At the top of a robot's mast, a small camera tilts by hand and stays where it is put. Design the head that joins the two; 20 a year, used indoors.

Origin: the tilt axis, which is level.
- The mast is an upright 19.05 mm tube ending 22 below the axis, with a pilot hole for a 2.9 mm tapping screw 30 below the axis, in the side away from the knob.
- The camera's stalk ends in a tongue 6 thick and 12 wide, rounded about the axis, with a 6 mm hole. Its flats end 32 from the axis, where the stalk becomes 12 round.
- It must swing from upright to 45 degrees forward, and stop at both ends.
- A hand knob comes in from one side. Its 9 mm shank, 14 long below the grip, ends in a shoulder that presses the tongue, and its M5 thread runs to 14 past the tongue's middle. It needs an M5 locknut, 8 across flats and 6.2 thick.
- A knock of 30 N can strike the camera 80 above the axis.

The head needs a slot, a nut pocket, a stepped cross bore and a socket, all in a piece the size of a thumb. Printing in PETG makes them in one go; milling would take several set-ups.

The slot is 6.5 mm wide for the 6 mm tongue. The knob's shoulder passes through a 9.5 mm bore and presses the tongue against the far cheek, so friction holds the camera. The slot's own ends are the stops, one upright and one at 45 degrees. The hexagonal pocket keeps the locknut from turning, with 4 mm of plastic between it and the slot.

Below, a 19.4 mm socket takes 16 mm of tube, and a screw through the side fixes it. The socket's roof is a cone at 45 degrees, which prints without support when the head stands on its open end.

Layers then lie across the mast. A 30 N knock bends the 25 mm neck with 30 × 102 = 3.1 N m, about 3 MPa, which they hold. The body widens to 28 mm to give the cheeks some thickness, and the top is rounded.

The model, in CadQuery:

```python
"""Tilt head. The origin lies on the tilt axis. The slot's two ends stop the stalk."""

import math
import cadquery as cq

CLEAR = {3: 3.4, 4: 4.5, 5: 5.5, 10: 10.5}
MAST_SOCKET = 19.4
TILT_MOST = 45
HEAD_D, HEAD_NECK_D, HEAD_UP, HEAD_DOWN, HEAD_SOCKET_L, HEAD_SCREW_Z = 28, 25, 28, 38, 16, -30
TAPPING_CLEAR = 3.2
STALK_D = 12
TONGUE_T = 6
TRIPOD_D = 6.35
JAM_FLATS = 11.1
JAM_H = 4
KNOB_SHANK_D = 9
TILT_NUT_X = -7
NUT = {4: (7, 3.2, 5), 5: (8, 4.7, 6.2), 8: (13, 6.8, 9.2), 10: (16, 8.4, 8.4), TRIPOD_D: (JAM_FLATS, JAM_H, JAM_H)}  # across flats, height, with the nylon ring


roof, r, far = HEAD_SOCKET_L - HEAD_DOWN, STALK_D / 2, 2 * HEAD_UP
sin, cos = math.sin(math.radians(TILT_MOST)), math.cos(math.radians(TILT_MOST))

head = (
    cq.Workplane("XZ")
    .polyline([(MAST_SOCKET / 2, -HEAD_DOWN), (HEAD_NECK_D / 2, -HEAD_DOWN), (HEAD_NECK_D / 2, roof), (HEAD_D / 2, roof + 8), (HEAD_D / 2, HEAD_UP),
               (0, HEAD_UP), (0, roof + MAST_SOCKET / 2 - 0.2), (MAST_SOCKET / 2, roof - 0.2)])
    .close()
    .revolve(360, (0, 0, 0), (0, 1, 0))
    .faces(">Z").edges().fillet(9)
)

slot_plane = cq.Workplane("YZ", origin=(-TONGUE_T / 2, 0, 0))
slot = (
    slot_plane
    .polyline([(-r, 0), (r * cos, -r * sin), (r * cos + far * sin, far * cos - r * sin), (-r, far)])
    .close()
    .extrude(TONGUE_T + 0.5)
    .union(slot_plane.circle(r + 0.5).extrude(TONGUE_T + 0.5))
)
head = head.cut(slot)

head = head.cut(cq.Workplane("YZ").circle(KNOB_SHANK_D / 2 + 0.25).extrude(HEAD_D))
head = head.cut(cq.Workplane("YZ").circle(CLEAR[5] / 2).extrude(HEAD_D, both=True))

nut_r = (NUT[5][0] / 2 + 0.1) / math.cos(math.radians(30))
nut = (
    cq.Workplane("YZ", origin=(TILT_NUT_X, 0, 0))
    .polyline([(nut_r * math.cos(math.radians(a)), nut_r * math.sin(math.radians(a))) for a in range(30, 390, 60)])
    .close()
    .extrude(-HEAD_D)
)
head = head.cut(nut)

screw = cq.Workplane("YZ", origin=(-HEAD_NECK_D / 2 + 0.5, 0, HEAD_SCREW_Z))
head = head.cut(screw.circle(3.5).extrude(-3))  # seat of the screw's head
head = head.cut(screw.circle(TAPPING_CLEAR / 2).extrude(8 / 2, both=True))

result = head
```
